Needed: 300 a year, two per robot. Origin: the robot's centre on the floor; x lengthwise, y outward, z up, in mm.
- Closes the lower flank of a tow robot, over drive wheel and castors. It comes off for service.
- Frame lips with M4 threads: outer face at y 313, threads at z 119 and x ±289, ±316, ±343. They are welded on and may stray 1 along x.
- A horizontal sill is welded on its upper edge at z 137, from y 313 outward. It joins the skirt to the side of the ledge above, and they come off as one cover.
- The end skirts have their outer faces at x ±407.5 and stop at y 282.6.
- Inside, the wheel's end screw reaches y 310.3 at x 0. Castors sweep a radius of 60 about y 245, at x 340 toward one end and 305 toward the other; the far flank has them the other way round.
- The ledge above overhangs to y 325. Keep 30 clear of the floor.
- Carts bump it.

There are only 2.7 mm between the wheel's screw and the lips' outer face, so the skirt has to be a thin skin with nothing behind it. I use 2 mm 5052 sheet with its inner face on the lips, at y 313. It then stands 10 mm inside the ledge, which meets a flat obstacle first. A hard, local dent opposite the wheel can still reach the screw. A cart's frame that is lower than the ledge strikes the skirt itself, and the long skin can then spring in as far as the turning screw without a dent. After such a bump, look inside for the screw's mark, and straighten a skirt that stays bent, or replace the whole cover, since the skirt is welded into it.

The sheet runs 815 mm along the flank and turns both corners at an outer radius of 30 mm, ending at y 283 beside the end skirts. The turned ends stiffen it, and the castors clear it all round. It reaches from z 35 to 137.

Its screw holes are 4.5 mm high and 6.5 mm long, which takes up the stray of the welded lips. Everything is symmetrical end to end, so one piece fits both flanks. Four slots of 10 × 3 mm lie above the outer screws.

The model, in CadQuery:

```python
"""Side skirt. The origin is the robot's centre on the floor; the skirt is drawn on the flank at -y, so outward is -y here."""

import cadquery as cq

CLEAR = {3: 3.4, 4: 4.5, 5: 5.5, 6: 6.6, 8: 9, 10: 11}
WELD_FLOAT = 2
BASE_X, BASE_Y, CORNER_R, SEAM_Y, SKIN = 417.5, 325, 40, 283, 2
SKIRT_Z = 35
LEDGE_Z = 137
SKIRT_X, SKIRT_Y, SKIRT_R = BASE_X - 10, BASE_Y - 10, CORNER_R - 10
SKIRT_SCREW_Z = 119
SKIRT_SCREW_X = (289, 316, 343)
SKIRT_SLOT_Z = 133
SIDES = (-1, 1)

SKIRT_SIDE_SCREWS = [(s * x, SKIRT_SCREW_Z) for s in SIDES for x in SKIRT_SCREW_X]


def flank_block(x, y, radius):
    """A block from the seam out to the flank at -y, with both outer corners rounded."""
    return (
        cq.Workplane("XY", origin=(0, -y, SKIRT_Z))
        .box(2 * x, y - SEAM_Y, LEDGE_Z - SKIRT_Z, centered=(True, False, False))
        .edges("|Z and <Y")
        .fillet(radius)
    )


def side_wall(x, y, radius):
    """The sheet along the flank at -y, turned round both corners as far as the end skirts."""
    return flank_block(x, y, radius).cut(flank_block(x - SKIN, y - SKIN, radius - SKIN))


def skirt_slots(screws):
    """A long hole for each screw, and a small slot over each outer screw of a row."""
    flank = cq.Workplane("XZ", origin=(0, -SKIRT_Y, 0))
    holes = flank.pushPoints(screws).slot2D(WELD_FLOAT + CLEAR[4], CLEAR[4]).extrude(-SKIN)
    outer = [(x, SKIRT_SLOT_Z) for k, (x, z) in enumerate(screws) if k % 3 != 1]
    return holes.union(flank.pushPoints(outer).rect(10, 3).extrude(-SKIN))


def make_side_skirt():
    return side_wall(SKIRT_X, SKIRT_Y, SKIRT_R).cut(skirt_slots(SKIRT_SIDE_SCREWS))


result = make_side_skirt()
```
